A fuel level sensor needs a body that holds its resistor card, bears the float's pivot and clips to a deck in the tank. Origin: the pivot's axis, z up from the deck.

- Pivot wire 2.5 mm. The turning holder's hub, 5 mm in radius, fills z 5.4 to 20.5; above it is a 3.5 mm gap for a bearing of up to 2.8 mm radius.
- The holder's paddle sweeps z 9.5 to 16.5 out to 23.6 mm. Above z 11.5 it is hollow and open at its end: when it points along +y, its outer wall, 1.8 mm thick, ends at x 5.2 to 7, y 22.2, and the short wall on its -x side stays within 17.9 mm of the pivot. Stop it 32.5 degrees from there toward +x and 67.5 degrees toward -x, against 15 N mm.
- Card 47 x 18.5 x 1 mm, underside at z 5.5, front edge at y 7.2, fitted from the front. Its two 1.4 mm leads leave at the back, at x 19.2.
- Deck 2.5 mm thick: slots 3.45 mm wide with outer edges at x ±30.6, 14.25 mm long, centred on y 19; hole 3.7 mm at (-18, 10).
- It must fit one way only, without rattling.
- Petrol, -40 to +80 C. 40,000 a year.

The wiper's pressure depends on how the pivot sits over the card, so one acetal moulding holds both. Two ears, 15.4 mm apart face to face, leave the hub 0.3 mm of end play, and their 2.7 mm bores suit the wire. One side pin in the tool can form both bores, which keeps them in line.

The card slides into grooves 1.25 mm high and snaps behind two catches. Their front ramps also lift the wiper's contacts onto the card during assembly. Two ledges inside meet the paddle at empty and at full.

Two snap legs, 2 mm thick, hang from the roof so that they have 20 mm to flex. Passing the deck bends them 1.1 mm, a strain of 1.5 x 2 x 1.1 / 20² = 0.8%. The barbs' upper faces slope by about 9 degrees: enough to wedge the housing down, too little to slide out under load. An off-centre dowel settles position and direction. A barbed clip at one end takes both leads.

The part in CadQuery (millimetres):

```python
"""Sensor housing."""

import math

import cadquery as cq

DRAFT, WALL, PLAY = 0.6, 2, 0.25
LEAD_D = 1.4
DECK_T = 2.5
CASE_X0, CASE_X1, CASE_FRONT, CASE_BACK, CASE_H = -46, 40, 5.5, 28, 19.5
RECESS, LEAD_CLIP_X, LEAD_CLIP_Z = 3, -43.5, 14
BAY_Y = CASE_FRONT + RECESS + 1.2
EAR_R, EAR_NECK, EAR_T, EAR_Z, END_PLAY = 2.6, 1.8, 3, 20.5, 0.3
LEG_X, LEG_Y, LEG_T, LEG_L, LEG_BARB = 29.5, 19, 2, 14, 1.2
DOWEL_AT, DOWEL_D = (-18, 10), 3.5  # off centre, so that the sensor fits one way only
CARD_W, CARD_Y, CARD_Z, CARD_T = 47, 7.2, 5.5, 1
LEAD_X = 19.2
CATCH_X, CATCH_W, RAMP_Y = 10, 7, CASE_FRONT - 1
HUB_Z = 5.4
PADDLE_Z = 9.5
PADDLE_X1, PADDLE_Y, STOP_WALL = 7, 22.2, 1.8
TURNED = 22.5  # of the holder as drawn in the assembly, from +y toward +x
SWEEP, TO_EMPTY = 100, 10  # lifts the float from 13 to 194 above the tank's floor
EMPTY, FULL = TURNED + TO_EMPTY, TURNED + TO_EMPTY - SWEEP
WIRE_D = 2.5
EAR_BORE = WIRE_D + 0.2


def span(u0, u1, v0, v1):
    """The corners of a rectangle."""
    return [(u0, v0), (u1, v0), (u1, v1), (u0, v1)]


def across(y):
    """The x-z plane at y, facing -y."""
    return cq.Workplane("XZ", origin=(0, y, 0))


def draft_over(length):
    """How far a drafted wall leans over a length."""
    return length * math.tan(math.radians(DRAFT))


def lead_grip(leads):
    """A slot along v that squeezes its leads, behind a barbed neck with a lead-in."""
    w, neck = LEAD_D / 2 - 0.1, leads * LEAD_D
    side = [(w, 0), (w, neck - 0.3), (w - 0.1, neck), (w + 0.4, neck + 2)]
    return side + [(-u, v) for u, v in side[::-1]]


def catch_windows():
    """The openings from the housing's back to the barbs of the card's catches."""
    length = CASE_BACK - CARD_Y
    g = draft_over(length)
    p = across(CASE_BACK)
    for x in (-CATCH_X, CATCH_X):
        p = p.polyline(
            span(x - CATCH_W / 2 - 0.3 - g, x + CATCH_W / 2 + 0.3 + g, CARD_Z - 0.3 - g, CARD_Z + 3 + g)
        ).close()
    return p.extrude(length, taper=DRAFT)


room, depth = CARD_W / 2 + 0.2, CASE_BACK - CASE_FRONT
floor_y = CASE_BACK - WALL
p = (
    across(CASE_BACK)
    .polyline(span(CASE_X0 + 1, CASE_X1 - 1, -2 + 1, CASE_H - 1))
    .close()
    .offset2D(1)
    .extrude(depth, taper=DRAFT)
)

# Room for card and wiper, widest at the front
g = draft_over(depth - WALL)
p = p.cut(
    across(CASE_FRONT)
    .polyline(span(-room - g, room + g, WALL - g, CASE_H - WALL - 0.4 + g))
    .close()
    .extrude(-(depth - WALL), taper=DRAFT)
)

# Ribbed recesses in the face
x = room + WALL
p = p.cut(
    across(CASE_FRONT + RECESS)
    .polyline([
        (-x, 17.5), (-35, 17.5), (-41, 12), (-39, 6), (-30, 2.5),
        (-x, 2.5), (-x, 6.9), (-31, 8.5), (-31, 11.5), (-x, 14.1),
    ])
    .close()
    .polyline([(-x, 9), (-x, 11.8), (-28.5, 10.3)])
    .close()
    .polyline(span(x, 35, 3.5, 11))
    .close()
    .polyline(span(x, 35, 13, 17.5))
    .close()
    .extrude(RECESS)
)
p = p.cut(  # bays behind them
    across(CASE_BACK)
    .polyline(span(CASE_X0 + WALL, -x, -1, CASE_H - WALL))
    .close()
    .polyline(span(x, CASE_X1 - WALL, -1, CASE_H - WALL))
    .close()
    .extrude(CASE_BACK - BAY_Y, taper=DRAFT)
)
p = p.cut(across(CASE_BACK).pushPoints([(-33, 10)]).circle(1.5).extrude(depth))
p = p.cut(cq.Workplane("XY").rect(200, 200).extrude(-10))  # open below z = 0

# Snap legs hang from the roof; their barbs slope too little to cam out, and wedge the housing down on the deck
for leg_x in (-LEG_X, LEG_X):
    p = p.union(
        across(LEG_Y - LEG_L / 2)
        .polyline(span(leg_x - LEG_T / 2, leg_x + LEG_T / 2, -DECK_T - 3, CASE_H - 1))
        .close()
        .extrude(-LEG_L, taper=DRAFT)
    )
barb = (
    cq.Workplane("XZ", origin=(LEG_X + LEG_T / 2, LEG_Y, -DECK_T))
    .polyline([(-0.6, -2.8), (LEG_BARB, -0.7), (LEG_BARB, -0.1), (-0.6, 0.2)])
    .close()
    .extrude(LEG_L / 2, both=True)
)
p = p.union(barb).union(barb.mirror("YZ"))
p = p.union(
    cq.Workplane("XY").pushPoints([DOWEL_AT]).circle(DOWEL_D / 2).extrude(-DECK_T, taper=1)
)

# Grooves for the card, its catches, whose ramps also lift the wiper onto it, and the way out for its leads
grooves = (
    across(floor_y)
    .polyline(span(room - 1.7, room + 1, 1.5, CARD_Z))
    .close()
    .polyline(span(room - 1.7, room + 1, CARD_Z + CARD_T + PLAY, CARD_Z + CARD_T + WALL))
    .close()
    .polyline(span(CATCH_X - CATCH_W / 2 - 0.3, CATCH_X + CATCH_W / 2 + 0.3, CARD_Z - 1.8, CARD_Z))
    .close()
    .extrude(depth - WALL, taper=DRAFT)
)
p = p.union(grooves).union(grooves.mirror("YZ"))
for catch_x in (-CATCH_X, CATCH_X):
    p = p.union(
        cq.Workplane("YZ", origin=(catch_x, 0, CARD_Z))
        .polyline([(RAMP_Y, -1), (RAMP_Y, -1.5), (CARD_Y, -1.5), (CARD_Y, CARD_T), (CARD_Y - 0.3, CARD_T)])
        .close()
        .extrude(CATCH_W / 2, both=True)
    )
p = p.cut(catch_windows())
p = p.cut(across(floor_y).pushPoints([(LEAD_X, PADDLE_Z)]).slot2D(5.5, 2.6).extrude(-WALL))

# Stops that the paddle's outer wall meets at empty and full, allowing for draft
a, b = math.radians(EMPTY), math.radians(FULL)
empty = PADDLE_X1 * math.cos(a) + PADDLE_Y * math.sin(a) - 0.16
full = (PADDLE_X1 - STOP_WALL) * math.cos(b) + PADDLE_Y * math.sin(b) + 0.16
p = p.union(
    across(floor_y)
    .polyline(span(empty, room + 1, PADDLE_Z + 3, PADDLE_Z + 3 + WALL))
    .close()
    .polyline(span(-room - 1, full, PADDLE_Z + 3, PADDLE_Z + 3 + WALL))
    .close()
    .extrude(15, taper=DRAFT)
)

# Two bearing ears: the lower on a cored rib, the upper on a pedestal
p = p.union(
    across(floor_y)
    .polyline(span(-EAR_R - 0.4, EAR_R + 0.4, 1, CARD_Z))
    .close()
    .extrude(depth - WALL, taper=DRAFT)
)
p = p.cut(
    cq.Workplane("XY")
    .polyline(span(-1.2, 1.2, CASE_FRONT + 3.5, CASE_BACK - WALL))
    .close()
    .extrude(CARD_Z - WALL, taper=2)
)
p = p.union(
    cq.Workplane("XY", origin=(0, 0, CASE_H - 1))
    .polyline(span(-EAR_R, EAR_R, CASE_FRONT, CASE_FRONT + 3))
    .close()
    .polyline(span(CASE_X1 - 5, CASE_X1 - 1, CASE_FRONT, CASE_FRONT + 3))  # corner post
    .close()
    .extrude(EAR_Z + EAR_T - CASE_H + 1)
)
for z, neck in ((HUB_Z - END_PLAY - EAR_T, EAR_R), (EAR_Z, EAR_NECK)):
    level = cq.Workplane("XY", origin=(0, 0, z))
    ear = (
        level.polyline([(-neck, 0), (neck, 0), (EAR_R, CASE_FRONT), (-EAR_R, CASE_FRONT)])
        .close()
        .extrude(EAR_T)
        .union(level.circle(EAR_R).extrude(EAR_T))
        .cut(level.circle(EAR_BORE / 2).extrude(EAR_T))
    )
    p = p.union(ear)

# Clip for the leads
p = p.union(
    across(CASE_FRONT)
    .pushPoints([(LEAD_CLIP_X, LEAD_CLIP_Z)])
    .rect(3, 5.3)
    .extrude(4, taper=DRAFT)
)
p = p.cut(
    cq.Workplane("YZ", origin=(LEAD_CLIP_X, CASE_FRONT, LEAD_CLIP_Z))
    .polyline([(-v, u) for u, v in lead_grip(2)])
    .close()
    .extrude(2, both=True)
)

result = p
```
